The gel runs at up to 400 V on an earthed aluminium cooling plate. We need a thin layer that insulates the plate from the gel and keeps spilled buffer out of the joint around the plate.

Measure from the centre of the plate's top face. The plate is 110 mm in x by 126 mm in y and lies flush with a plastic deck, with a 0.4 mm gap all round. The gel covers the middle 101 x 83 mm. Two 4 mm pins stand up through the surface at (±40, -57). Electrical contacts start at x = ±71 and lift guides at y = 81, so stay inside those.

The gel gives off 20 W while the plate holds it at 20 °C, and this layer may cost at most 4 K. Afterwards the plate dries the gel at about 65 °C. The surface is wiped with 70% ethanol. Plan for 400 a year.

The layer has to insulate, seal and still pass heat, so I use one sheet of self-adhesive polyester film over both the plate and its joint. At 134 x 146 mm it laps onto the deck by 11.6 mm at the sides and 9.6 mm at front and back, and stays 4 mm clear of the contacts.

Thickness is a compromise. At 0.25 mm, 400 V gives 1.6 kV/mm, far below what polyester film withstands. The heat costs 20 W x 0.00025 m / (0.2 W/mK x 0.0084 m²) = 3 K. A 0.5 mm film would cost 6 K, which is over the limit.

The two holes are 4 mm, the same as the pins, so the film closes round them. The corners have a 4 mm radius, because a sharp corner is the first to lift under a cloth. The outline is flat and simple, so a steel-rule die cuts it in one stroke.

The model, in CadQuery:

```python
"""Skin."""

import cadquery as cq

SKIN = 0.25
PLATE = (110, 126, 10)
MASK_PINS = [(-40, -57), (40, -57)]

size = (PLATE[0] + 24, PLATE[1] + 20)
thickness = SKIN
spots = MASK_PINS
d = 4
r = 4

result = (
    cq.Workplane("XY")
    .rect(*size)
    .extrude(thickness)
    .edges("|Z")
    .fillet(r)
    .cut(cq.Workplane("XY").pushPoints(spots).circle(d / 2).extrude(thickness))
)
```
